We need the still centre of a solvent-bottle cap: it carries two tube ports and seals on the glass rim while a collar turns round it.

Datum is the collar's top face. The collar's top is 2.4 mm thick with a 34 mm opening; below it is a pocket 42.3 mm across and, from 5 mm below datum, the bottle's GL45 thread, whose crests leave a wider bore than the pocket. The part enters from below, must snap in and must spin. The rim seals 5.5 to 7 mm below datum, has bores of 27 to 33 mm and may sit 0.75 mm off centre. The collar presses with 165 N. A 34 x 2 mm FKM O-ring may serve as a spring, shielded from vapour.

Each port is 1/4-28 UNF, flat-bottomed, 6.4 to 8.5 mm deep, for 18 mm wide accessories or a 5.1 mm ferrule on 3.175 mm tube. Users hold this part while tightening. Vapour of methanol and acetonitrile must leach nothing from it. The shop turns and taps but cannot thread-mill. Yearly need: 20,000.

Vapour touches this part, so it is PTFE. That does not melt and flow, so it is turned from rod.

PTFE also creeps, so the seal needs a spring. A ridge 0.5 mm wide on 36.5 mm sits under a lip 0.5 mm thick, with the O-ring in a groove behind it. The 165 N gives 165 / 57 = 2.9 MPa on the glass. Pressed flush, the 0.4 mm ridge squeezes the ring by a fifth. A slit in to 30 mm diameter frees the lip to bend.

The neck is 33.5 mm across and 2.7 mm long, for 0.5 mm of play across and 0.3 mm along. A 34.6 mm bead with a ramp snaps through the opening.

Port centres are 20 mm apart, so two accessories clear by 2 mm. Each port is 8.3 mm deep, with a 6.5 mm relief above its floor for the tap's lead. The body stands 11.5 mm above the collar, for the fingers.

The model, in CadQuery:

```python
"""Insert."""

import cadquery as cq

UNF_D = 6.35
TUBE_HOLE = 3.3  # passes 1/8 inch tube
COLLAR_H = 25
CEILING = 22.6
BODY_D, BODY_H, BODY_R = 33.5, 11.5, 0.8
BEAD_D, BEAD_LAND, BEAD_H = 34.6, 1, 2.5
END_PLAY = 0.3
NECK_H = COLLAR_H - CEILING + END_PLAY
FLANGE_D, FLANGE_H, FLANGE_LEAD = 41.5, 3.5, 0.4  # passes the crests of the GL45 thread
FACE_Z = -NECK_H - FLANGE_H
PORT_SPACING = 20
PORTS = [(-PORT_SPACING / 2, 0), (PORT_SPACING / 2, 0)]
PORT_DEEP, PORT_CORE = 8.3, 5.5
RELIEF_D, RELIEF_H = 6.5, 3  # the thread runs out into it, so that plugs and valves reach the floor
RELIEF_FLANK = (RELIEF_D - PORT_CORE) / 2
PORT_MOUTH = 6.7
FLOOR_Z = BODY_H - PORT_DEEP
RING_CORD = 2
GLAND_D = 34.5  # floor of the ring's groove in the flange's edge
LIP_D, LIP_T = 39.5, 0.5
SLIT_D, SLIT_W = 30, 0.8  # frees the lip to bend
SEAL_D, SEAL_W, SEAL_H = GLAND_D + RING_CORD, 0.5, 0.4  # pressed flush, the ridge squeezes the ring by a fifth
GLAND_Z, END_Z = FACE_Z + LIP_T, FACE_Z - SEAL_H


def port():
    """The room of a 1/4-28 flat-bottom port."""
    run_out = FLOOR_Z + RELIEF_H
    return (
        cq.Workplane("XZ")
        .polyline([
            (0, END_Z), (TUBE_HOLE / 2, END_Z), (TUBE_HOLE / 2, FLOOR_Z), (PORT_CORE / 2, FLOOR_Z),  # tube hole and floor
            (RELIEF_D / 2, FLOOR_Z + RELIEF_FLANK), (RELIEF_D / 2, run_out - RELIEF_FLANK),  # relief
            (UNF_D / 2, run_out - (UNF_D - PORT_CORE) / 2), (UNF_D / 2, BODY_H - (PORT_MOUTH - UNF_D) / 2),  # thread
            (PORT_MOUTH / 2, BODY_H), (0, BODY_H),
        ])
        .close()
        .revolve(360, (0, 0, 0), (0, 1, 0))
    )


body = (
    cq.Workplane("XZ")
    .polyline([
        (0, FACE_Z),
        ((SEAL_D - SEAL_W) / 2 - SEAL_H, FACE_Z), ((SEAL_D - SEAL_W) / 2, END_Z),  # sealing ridge
        ((SEAL_D + SEAL_W) / 2, END_Z), ((SEAL_D + SEAL_W) / 2 + SEAL_H, FACE_Z),
        (LIP_D / 2, FACE_Z), (LIP_D / 2, GLAND_Z),  # lip
        (SLIT_D / 2, GLAND_Z), (SLIT_D / 2, GLAND_Z + SLIT_W),  # slit
        (GLAND_D / 2, GLAND_Z + SLIT_W), (GLAND_D / 2, GLAND_Z + RING_CORD),  # O-ring groove
        (FLANGE_D / 2, GLAND_Z + RING_CORD), (FLANGE_D / 2, -NECK_H - FLANGE_LEAD),  # flange
        (FLANGE_D / 2 - FLANGE_LEAD, -NECK_H),
        (BODY_D / 2, -NECK_H), (BODY_D / 2, 0),  # neck
        (BEAD_D / 2, 0), (BEAD_D / 2, BEAD_LAND), (BODY_D / 2, BEAD_H),  # snap bead and its ramp
        (BODY_D / 2, BODY_H), (0, BODY_H),
    ])
    .close()
    .revolve(360, (0, 0, 0), (0, 1, 0))
    .faces(">Z").edges().fillet(BODY_R)
)
for x, y in PORTS:
    body = body.cut(port().translate((x, y, 0)))

result = body
```
